- Cover for the upper back of a walking toy dog. It hides the torso's ridge and lets two light stripes show.
- Datum: x forward from the waist, y left from the middle, z up from the soles.
- Under it lies a clear light guide, which crowns at z = 119.8 near x = 40. Its two raised stripes run from x = 3.3 to about 42, between about 2.8 and 11.2 mm on each side of the middle.
- Four round stud heads, 6.4 mm across and 3.8 mm long, point outward from the torso and must hold the cover down. Their axes are at x = 39.2, z = 108.2 and at x = 7.5, z = 101.5. Their inner ends are 25.4 and 21.6 mm from the middle.
- The head begins at x = 50.5, and the rear cover ends near x = -2.
- On each side a shoulder plate begins 25.4 mm from the middle. Its upper edge there passes through x = 1, z = 96, through x = 14, z = 102 and through x = 29, z = 105.5, and the cover must stay clear of it.
- The 330 g toy falls from 0.9 m on to a hard floor.
- 100,000 a year.

The four studs already point sideways, so their heads can work as dowels: the cover drops on from above, the studs go in, and it cannot lift where the holes are closed all round.

The shell itself closes the front holes, with 0.9 mm of wall below them. The rear ones run 1.7 mm past its sloping edge. Alone, the shell would leave them a mouth 5.8 mm wide, which grips the 6.4 mm stud by only 0.3 mm on each side, so a tug or the fall could free the rear end. The edge can't drop there: the shell is about 26 mm from the middle and would run into the shoulder plate.

So a lug inside the shell closes each rear hole, with 1.5 mm of wall below it. It lies between about 22 and 25.1 mm from the middle, and so passes behind the shoulder plate with at least 0.25 mm to spare. It runs up into the roof and narrows downward, so that the mould's core pulls free; the slide for the stud hole shapes its outer face.

I mould it in ABS, which stands knocks; the fall brings 0.33 × 9.81 × 0.9 = 2.9 J. The wall is 1.5 mm, and the shell is domed, which stiffens it.

It draws upward. The two stripe windows, about 2.7 to 11.3 mm from the middle, open along that draw and leave 0.15 mm on both long sides of each stripe. Between them stays a spine about 5.4 mm wide, tied to the flanks at both ends.

The stud holes lie across the draw and need a slide on each side. They are 6.65 mm at the stud's inner end, about 0.12 mm clear all round, and open slightly outward so that the slides pull free.

The part in CadQuery (millimetres):

```python
"""Front back plate."""

import math
import cadquery as cq

WALL = 1.5
CORE_DRAFT = 0.6  # ribs and deep bosses
RIM_THINNING = 0.85  # sculpted walls thin toward the rim, for the core's draft
FRONT_BACK = (
    (88, ((-4.5, 0), (-4, 12), (-1, 22.5), (10, 29), (34, 30.3), (56, 29), (70, 19), (75, 0))),
    (103, ((0.3, 0), (0.8, 11), (3.8, 20.5), (13.5, 26.8), (35, 29), (55, 27.5), (68, 18), (72, 0))),
    (112, ((8.5, 0), (9.2, 9.7), (12.5, 18), (20.5, 23.7), (36.5, 26), (53, 24.3), (63, 16), (67, 0))),
    (118.5, ((22, 0), (22.6, 7), (25, 12.8), (30, 17), (38.5, 18.6), (48.5, 17.2), (55, 11.3), (57.5, 0))),
    (121.4, ((36.5, 0), (36.7, 1.5), (37.3, 2.8), (38.4, 3.7), (40, 4.1), (42, 3.8), (43.4, 2.5), (44, 0))),
)
STRIPE_IN, STRIPE_OUT = 2.4, 11.6  # edges of the light stripes at the tail end
FRONT_STRIPES = (3, 45)
STRIPE_Y = (STRIPE_IN + STRIPE_OUT) / 2
STUD_D = 6.4
STUD_H = 3.8
FRONT_STUDS = ((39.2, 108.2, 29.2), (7.5, 101.5, 25.4))  # x, z and y of the crown
LUG_Y = (21.8, 25.25)  # from the inner end of the cover's rear stud to just short of the shoulder plate


def both_sides(rings):
    """Half plans completed by their mirror images."""
    return tuple((h, half + tuple((x, -y) for x, y in half[-2:0:-1])) for h, half in rings)


def closed_spline(points):
    return cq.Edge.makeSpline(points, periodic=True, parameters=list(range(len(points) + 1)))


def net(rings):
    """Points on a smooth surface through rings of (h, points), closer and more evenly spaced. Between rings it never overshoots."""
    rows = []
    for h, points in rings:
        curve = closed_spline([cq.Vector(x, y, h) for x, y in points])
        rows.append([c for k in range(2 * len(points)) for c in curve.positionAt(k / 2, mode="parameter").toTuple()])
    steps = [math.dist(a, b) for a, b in zip(rows, rows[1:])]
    rates = [[(v - u) / h for u, v in zip(a, b)] for a, b, h in zip(rows, rows[1:], steps)]
    inner = [[2 * p * q / (p + q) if p * q > 0 else 0 for p, q in zip(a, b)] for a, b in zip(rates, rates[1:])]
    ends = [[r * min(max((3 - s / r) / 2, 0.6), 1.5) if r else 0 for r, s in zip(rates[k], inner[k])] for k in (0, -1)]
    slopes, grid, count = [ends[0], *inner, ends[1]], [], 3 * len(rings) - 2
    for i in range(count):
        s, k = i * sum(steps) / (count - 1), 0
        while k < len(steps) - 1 and s > steps[k]:
            s, k = s - steps[k], k + 1
        t, h = s / steps[k], steps[k]
        row = [
            (1 + 2 * t) * (1 - t) ** 2 * a + t * (1 - t) ** 2 * h * p + t * t * (3 - 2 * t) * b + t * t * (t - 1) * h * q
            for a, b, p, q in zip(rows[k], rows[k + 1], slopes[k], slopes[k + 1])
        ]
        grid.append([cq.Vector(*row[j : j + 3]) for j in range(0, len(row), 3)])
    return grid


def skin(grid, depth=0.0):
    """A sculpted body from its open rim (the first row) to its crown. With depth: the surface that far under it, run on past the rim."""
    if depth:
        moved = []
        for i, row in enumerate(grid):
            moved.append([])
            for j, p in enumerate(row):
                # the rows run clockwise seen from above, so this normal points inward
                along = grid[min(i + 1, len(grid) - 1)][j] - grid[max(i - 1, 0)][j]
                normal = (row[(j + 1) % len(row)] - row[j - 1]).cross(along).normalized()
                q = p + normal * (depth * (RIM_THINNING if i == 0 else 1))
                if i == 0:
                    q = q + along * ((p.z - q.z - min(depth, 0.5)) / along.z)
                elif i == len(grid) - 1:
                    q = cq.Vector(q.x, q.y, p.z - depth)
                moved[-1].append(q)
        grid = moved
    wires = [cq.Wire.assembleEdges([closed_spline(row)]) for row in grid]
    return cq.Workplane(obj=cq.Solid.makeLoft(wires))


def stud_hole(x, z, crown):
    """A sliding fit on the stud's shoulder, opening outward."""
    r = lambda y: (STUD_D + 0.25) / 2 + (y - crown + STUD_H) * math.tan(math.radians(CORE_DRAFT))
    cone = cq.Solid.makeCone(r(14), r(60), 60 - 14, cq.Vector(x, 14, z), cq.Vector(0, 1, 0))
    return cq.Workplane(obj=cone)


def stud_lug(grid):
    """Closes the front cover's rear stud hole below the shell's edge. It hangs from the roof and narrows downward."""
    x, z, _ = FRONT_STUDS[1]
    side = (
        cq.Workplane("XZ", origin=(0, 20, 0))
        .polyline([(x - 6, 112), (x - 6, z - 0.9), (x - 2, z - 4.9), (x + 2, z - 4.9), (x + 6, z - 0.9), (x + 6, 112)])
        .close()
        .extrude(-7)
    )
    hanger = (
        cq.Workplane(cq.Plane((x, sum(LUG_Y) / 2, 112), (1, 0, 0), (0, 0, -1)))
        .rect(2 * 4.7, LUG_Y[1] - LUG_Y[0])
        .extrude(112 - 94, taper=CORE_DRAFT)
    )
    return hanger.intersect(side).intersect(skin(grid, WALL / 2))


back = net(both_sides(FRONT_BACK))

back_edge = (
    cq.Workplane("XZ")
    .moveTo(0.2, 125)
    .lineTo(1, 96.8)
    .spline([(14, 102.5), (29, 106), (39, 103.6)], includeCurrent=True)
    .lineTo(44.8, 101.5)
    .lineTo(48, 125)
    .close()
    .extrude(40, both=True)
)

x0, x1 = FRONT_STRIPES
light_stripes = (
    cq.Workplane("XY", origin=((x0 + x1) / 2, 0, 88))
    .pushPoints([(0, STRIPE_Y), (0, -STRIPE_Y)])
    .rect(x1 - x0, STRIPE_OUT - STRIPE_IN)
    .extrude(125 - 88, taper=CORE_DRAFT)
)

lug = stud_lug(back)
plate = (
    skin(back)
    .intersect(back_edge)
    .cut(skin(back, WALL))
    .union(lug)
    .union(lug.mirror("XZ"))
    .cut(light_stripes)
)
for stud in FRONT_STUDS:
    hole = stud_hole(*stud)
    plate = plate.cut(hole).cut(hole.mirror("XZ"))

result = plate
```
